Between a pipette's thumb button and its steel push rod runs this part, sliding through a PVDF guide whose bore is Ø10.3 at its narrowest and 17 mm long. Take the guide's lower face as datum: the spring-loaded plunger must stop upward against it. At rest the rod's Ø7 collar has its top face 6.5 mm below the datum, with a Ø4 knurled end standing 7 mm above that face. The button seats 43.2 mm above the datum and grips a Ø10 end. Below the guide there is a Ø12.8 bore with a floor 20 mm down, which must not be touched after 12.95 mm of travel. The thumb can press with 35 N, the spring returns with about 5 N, and 20,000 a year are wanted.

Acetal slides well on PVDF and keeps the moving mass low. The sliding length is a plain Ø10 with no draft, formed by slides in the mould, since a taper would change the play along the stroke.

A Ø12.4 collar stops against the guide's lower face on about 35 mm². Its underside is coned, so it does not form a heavy lump.

A blind bore from the top, Ø5.6 at its bottom and opening upward, keeps the wall between about 1.75 and 2.2 mm. A 2 mm web closes it off from the rod's hole, which is Ø3.9 and 7.5 mm deep: 0.1 mm tight on the rod and 0.5 mm deeper than its end. The stem's Ø8 foot therefore sits on the rod's collar, and the thumb's 35 N goes through that face and not through the press fit. At full travel the foot is still 0.55 mm above the floor.

The model, in CadQuery:

```python
"""Stem. Its origin is the foot's face on the rod's collar, 6.5 mm below the guide's lower face, with Z up to the button.
BUTTON_Z, PISTON_Z and NUT_Z are heights in the whole pipette, above its lower end without a tip; NUT_Z is the guide's lower face."""

from math import radians, tan
import cadquery as cq
from cadquery.selectors import NearestToPointSelector

DRAFT = 0.52  # degrees, on long cores
SLOPE = tan(radians(DRAFT))
TIGHT = 0.1  # on the diameter, where they are pressed together
ROOT = 0.4  # radius in moulded inside corners
BUTTON_Z = 242
PISTON_Z = 104
NUT_Z = 205
STEM_D = 10
BUTTON_SEAT = 6.2
COLLAR_D, COLLAR_H, STEM_BOSS, STEM_BORE = 12.4, 3, 8, 5.6
ROD_D = 4
ROD_LOW = 42.5
ROD_TOP = 7
ROD_COLLAR_H = 2
PISTON_L = 54
SEAT_H = 4
ROD_Z = PISTON_Z + PISTON_L - SEAT_H
STEM_Z = ROD_Z + ROD_LOW + ROD_COLLAR_H

top, stop, r, socket = BUTTON_Z + BUTTON_SEAT - STEM_Z, NUT_Z - STEM_Z, STEM_D / 2, ROD_TOP + 0.5
stem = (
    cq.Workplane("XZ")
    .polyline([
        (0, 0), (STEM_BOSS / 2, 0), (STEM_BOSS / 2, stop - COLLAR_H), (COLLAR_D / 2, stop - COLLAR_H / 2), (COLLAR_D / 2, stop),
        (r, stop), (r, top - 0.4), (r - 0.4, top), (STEM_BORE / 2 + top * SLOPE, top), (STEM_BORE / 2, socket + 2), (0, socket + 2)])
    .close()
    .revolve(360, (0, 0, 0), (0, 1, 0))
    .edges(NearestToPointSelector((0, 0, stop - COLLAR_H))).fillet(ROOT)
    .edges(NearestToPointSelector((0, 0, socket + 2))).fillet(1)
    .cut(cq.Workplane("XY").circle((ROD_D - TIGHT) / 2).extrude(socket))
)

result = stem
```
